The bell joins a drone motor's magnet ring, shaft and propeller. Heights are from the top of the magnet ring, up positive.

- Magnet ring: steel, 45 mm outside, 42.6 mm bore; its magnets end 2.3 mm below the top.
- Stator inside it: 40 mm across, top at -2.5; its coil ends reach height 0 at about 19 mm radius.
- Shaft: 6.025 mm diameter, with a 6.8 mm collar whose top face is at +1.
- Propeller: hub 18 mm across, sitting at +7. It has two blind holes, 2.2 mm wide and 5 mm deep, 11 mm apart on anticlockwise propellers and 13 mm on clockwise ones.
- One bell must serve both directions.
- Load: 0.45 N m peak, 18 N thrust, 7,000 rpm.
- Splashed with salt water; the coils need air.
- 10,000 a year.

Everything here has to run true about one axis, so the bell is turned from 6061 bar and then drilled. It is anodised against the salt water, and its sizes hold after that.

A spigot 42.54 mm across and 2 mm deep centres the magnet ring. Its wall is only 1 mm, which keeps it outside the coil ends, and it stops 0.3 mm above the magnets. The web's underside is at +1, 1 mm over the coils, and the web is 2 mm thick.

The hub is 18 mm across to match the propeller, and 6 mm deep through web and boss to hold the shaft and the drive pins. It has both pairs of pin holes, 11 and 13 mm apart and at right angles, so one bell serves both directions. At peak torque each pin of the closer pair carries 0.45 / 0.011 = 41 N. The holes keep 1.5 mm of metal to the bore and to the rim. At 2 mm they would be too wide to grip 2 mm pins surely, and a loose pin could drop into the motor. So they are drilled smaller and reamed to 1.98 mm, and the pins press in.

Six 7 mm holes in the web let air and water through.

The part in CadQuery (millimetres):

```python
"""Motor bell. The top of the magnet ring (the yoke), from which the brief counts heights, is at Z = 40 here."""

import cadquery as cq

BELL_D, YOKE_BORE, YOKE_Z, YOKE_H = 45, 42.6, 26.5, 13.5
SPIGOT_WALL = 1  # of the bell, in the yoke; it passes outside the stator
BELL_Z = YOKE_Z + YOKE_H
WEB_Z, WEB_T = 41, 2
BELL_VENTS, BELL_VENT_D, BELL_VENT_R = 6, 7, 14
HUB_D = 18
HUB_Z = 47
STUD_D = 6
DRIVE_PIN_D = 2
DRIVE_PIN_HOLE_D = DRIVE_PIN_D - 0.02  # reamed, so that the pins press in
CCW, CW = 1, -1
DRIVE_PIN_R = {CCW: 5.5, CW: 6.5}  # a propeller fits only the motors that turn its way
BELL_TURN = {CCW: 0, CW: 90}  # the bell has both pairs of holes

spigot, rim = YOKE_BORE / 2 - 0.03, BELL_D / 2
bell = (
    cq.Workplane("XZ")
    .polyline([
        (STUD_D / 2, WEB_Z),
        (spigot - SPIGOT_WALL, WEB_Z),
        (spigot - SPIGOT_WALL, BELL_Z - 2),
        (spigot - 0.3, BELL_Z - 2),
        (spigot, BELL_Z - 1.7),
        (spigot, BELL_Z),
        (rim, BELL_Z),
        (rim, BELL_Z + 1.5),
        (rim - 3, WEB_Z + WEB_T),
        (HUB_D / 2, WEB_Z + WEB_T),
        (HUB_D / 2, HUB_Z),
        (STUD_D / 2, HUB_Z),
    ])
    .close()
    .revolve(360, (0, 0, 0), (0, 1, 0))
    .faces(">Z").workplane(origin=(0, 0, HUB_Z))
    .polarArray(BELL_VENT_R, 30, 360, BELL_VENTS)
    .hole(BELL_VENT_D)
)
for hand in (CCW, CW):
    bell = (
        bell.faces(">Z").workplane(origin=(0, 0, HUB_Z))
        .polarArray(DRIVE_PIN_R[hand], 90 - BELL_TURN[hand], 360, 2)
        .hole(DRIVE_PIN_HOLE_D)
    )

result = bell
```
